This part is the left wall of a benchtop robot's base. We need 200 a year, plus 200 mirrored ones for the right.

Datum: outer, front, lower corner; x inward, y rearward, z up. The base is 506 mm long and 160 high.
- Feet: M8 studs at x 45, y 50 and 484, tops 40 mm across.
- Floor pan: lies at z 8, edge at x 10, M4 screws at x 57.
- Chin plate: laps 20 mm under the front of the sole, one M4 screw from below at (35, 10).
- Deck panel: 4.76 thick, flush at z 160, edge at x 36.5, M4 screws at x 43.
- Two cross members, 12 thick, butt at x 5, centred on y 6 and 500, each held by two M5 screws from outside.
- Column on top: M8 bolts from below at (16, 427) and (25, 458/472/486), 5 mm dowels at (25, 425/497). It brings 22 N·m sideways.
- A brace at y 440 ties top and side.
- M8 earth socket on top at (22, 38).
- Cables up to 7 mm pass into the column at x 12, y 448 to 494.

The outside is visible.

Pan and deck ask for ledges that run the full length, so the part is a constant channel section. I extrude it in 6063-T6 and saw it to 506 mm; the mirrored frame uses the same die.

The web is 5 mm thick. The top flange is 10 mm, because the column's M8 bolts clamp it and its moment enters there. A ledge 4.76 mm lower, out to x 50, takes the deck panel flush. The sole is 65 mm wide, which reaches the inner edge of the feet, and 8 mm thick, enough for a full diameter of M8 thread.

Bolts under the top flange need a key from below, so the sole has a 16 × 45 mm slot and a 14 mm hole beneath them. The rear foot's top covers up to 8 mm of the slot's width and blocks the key to the rearmost bolt, and the floor pan covers both slot and hole, so the column is bolted before pan and rear foot go on. A 10 × 46 mm slot in the flange passes the cables. Screws through the web are countersunk to keep the outside flat. The upper outer edge has a 10 mm radius. Powder coating leaves seats and threads bare.

CAD program (FreeCAD, mm):

```python
"""Left side frame."""

import math

import FreeCAD as App
import Part
from FreeCAD import Vector

UP = Vector(0, 0, 1)
DOWN = Vector(0, 0, -1)
RIGHT = Vector(1, 0, 0)


def both(half):
    return (-half, half)


def grid(xs, ys, zs):
    """Every combination of the given coordinates, each a number or several."""
    xs, ys, zs = (v if isinstance(v, (tuple, list)) else (v,) for v in (xs, ys, zs))
    return [Vector(x, y, z) for x in xs for y in ys for z in zs]


def row(count, pitch, *middles):
    """Evenly spaced coordinates about each middle."""
    return [m + (k - (count - 1) / 2) * pitch for m in middles or (0,) for k in range(count)]


DECK_T = 4.76
CLEAR = {3: 3.4, 4: 4.5, 5: 5.5, 6: 6.6, 8: 9}  # ISO 273 medium
SUNK_HEAD = 2.24  # ISO 10642: head diameter over thread diameter
LEAD_IN = 0.4
DOWEL_EASY = 5.03
BASE_W, BASE_H, BASE_L, BASE_FRONT, BASE_EDGE_R = 780, 160, 506, 14, 10
SIDE_WEB, SIDE_TOP_W, SIDE_TOP_T, SIDE_LEDGE_W, SIDE_SOLE_W, SIDE_SOLE_T = 5, 36, 10, 50, 65, 8
SIDE_FEET = grid(-45, (50, 484), 0)
EARTH_SOCKET = Vector(-22, 38, BASE_H)
CROSS_T = 12
CROSS_TOP = BASE_H - DECK_T
CROSS_YS, CROSS_SCREW_ZS = (CROSS_T / 2, BASE_L - CROSS_T / 2), (-14, -32)  # from the base's front; from the member's top
DECK_SCREW_XS = (*both(347), *both(225), *both(113))
PAN_SCREW_X = 333
PAN_SCREW_YS = row(4, 140, 230)
CHIN_LAP = 20
CHIN_SCREW_X = 355
BRIDGE_W = 770
COLUMN_W = 28
COLUMN_Y = 475
COLUMN_T = 16
COLUMN_X = BRIDGE_W / 2 - COLUMN_W + COLUMN_T / 2
COLUMN_SLOT_YS = (-13, 33)
COLUMN_FOOT_BOLTS, COLUMN_FOOT_DOWELS = [Vector(9, -34, 0), *grid(0, row(3, 14, 11), 0)], both(36)
BRACE_Y = COLUMN_Y - 21 - BASE_FRONT
BRACE_TOP_SCREWS, BRACE_WEB_SCREWS = [Vector(-43, BRACE_Y, CROSS_TOP), Vector(-17, BRACE_Y, BASE_H)], grid(0, BRACE_Y, (24, 118))
DUCT_X = 378
DUCT_W = 10


def drilled(shape, d, depth, out, points):
    """Holes into the face that looks along out."""
    return shape.cut([Part.makeCylinder(d / 2, depth, p, out * -1) for p in points])


def countersunk(shape, d, mouth, out, points):
    return shape.cut([Part.makeCone(mouth / 2, d / 2, (mouth - d) / 2, p, out * -1) for p in points])


def tapped_through(shape, size, depth, out, points):
    return drilled(shape, size, depth, out, points)


def clearance(shape, size, depth, out, points):
    return drilled(shape, CLEAR[size], depth, out, points)


def seat(shape, d, depth, out, points):
    """Reamed or bored holes with a lead-in."""
    shape = drilled(shape, d, depth, out, points)
    return countersunk(shape, d, d + 2 * LEAD_IN, out, points)


def prism(corners, span):
    """An outline of square corners (u, v) or (u, v, radius), extruded between two heights."""
    points = [Vector(c[0], c[1], span[0]) for c in corners]
    edges = []
    last = None
    first = None
    for i, corner in enumerate(corners):
        p = points[i]
        radius = corner[2] if len(corner) == 3 else 0
        back = (points[i - 1] - p).normalize() * radius
        ahead = (points[(i + 1) % len(points)] - p).normalize() * radius
        if last is None:
            first = p + back
        else:
            edges.append(Part.LineSegment(last, p + back).toShape())
        if radius:
            middle = p + (back + ahead) * (1 - math.sqrt(0.5))
            edges.append(Part.Arc(p + back, middle, p + ahead).toShape())
        last = p + ahead
    edges.append(Part.LineSegment(last, first).toShape())
    return Part.Face(Part.Wire(edges)).extrude(Vector(0, 0, span[1] - span[0]))


def rounded(size, radius, at=(0, 0)):
    return [(at[0] + u * size[0] / 2, at[1] + v * size[1] / 2, radius) for u, v in ((1, -1), (1, 1), (-1, 1), (-1, -1))]


SIDE_SECTION = [(0, 0, 1), (0, BASE_H, BASE_EDGE_R), (-SIDE_TOP_W, BASE_H), (-SIDE_TOP_W, CROSS_TOP), (-SIDE_LEDGE_W, CROSS_TOP, 0.5), (-SIDE_LEDGE_W, BASE_H - SIDE_TOP_T, 0.5),
                (-SIDE_WEB, BASE_H - SIDE_TOP_T, 1), (-SIDE_WEB, SIDE_SOLE_T, 3), (-SIDE_SOLE_W, SIDE_SOLE_T, 0.5), (-SIDE_SOLE_W, 0, 0.5)]


def make_right_side_frame():
    """An extruded channel; the origin is its outer, front, lower corner."""
    edge, column_y = BASE_W / 2, COLUMN_Y - BASE_FRONT
    web_screws = grid(0, CROSS_YS, [CROSS_TOP + z for z in CROSS_SCREW_ZS]) + BRACE_WEB_SCREWS
    bolts = [Vector(COLUMN_X - edge, column_y, BASE_H) + p for p in COLUMN_FOOT_BOLTS]
    slot_front, slot_rear = COLUMN_SLOT_YS
    frame = prism(SIDE_SECTION, (-BASE_L, 0)).rotated(Vector(0, 0, 0), RIGHT, 90)
    for out, wall, points in ((RIGHT, SIDE_WEB, web_screws), (UP, SIDE_TOP_T, BRACE_TOP_SCREWS)):
        frame = clearance(frame, 5, wall, out, points)
        frame = countersunk(frame, CLEAR[5], SUNK_HEAD * 5, out, points)
    frame = clearance(frame, 8, SIDE_TOP_T, UP, bolts)
    frame = seat(frame, DOWEL_EASY, SIDE_TOP_T, UP, grid(COLUMN_X - edge, [column_y + y for y in COLUMN_FOOT_DOWELS], BASE_H))
    frame = tapped_through(frame, 8, SIDE_TOP_T, UP, [EARTH_SOCKET])
    frame = tapped_through(frame, 4, SIDE_TOP_T, UP, grid(DECK_SCREW_XS[1] - edge, CROSS_YS, BASE_H))
    frame = frame.cut(prism(rounded((DUCT_W, slot_rear - slot_front), 3.5, (DUCT_X - edge, column_y + (slot_front + slot_rear) / 2)), (BASE_H - SIDE_TOP_T, BASE_H)))  # cable way
    frame = frame.cut(prism(rounded((16, 45), 7, (bolts[2].x, bolts[2].y)), (0, SIDE_SOLE_T)))  # the column's bolts and their key pass here
    frame = frame.cut(Part.makeCylinder(14 / 2, SIDE_SOLE_T, Vector(bolts[0].x, bolts[0].y, 0)))
    frame = tapped_through(frame, 8, SIDE_SOLE_T, DOWN, SIDE_FEET)
    frame = tapped_through(frame, 4, SIDE_SOLE_T, DOWN, grid(PAN_SCREW_X - edge, PAN_SCREW_YS, 0) + [Vector(CHIN_SCREW_X - edge, CHIN_LAP / 2, 0)])
    return frame


part = make_right_side_frame()

result = part.mirror(Vector(0, 0, 0), RIGHT)
Part.show(result)
```
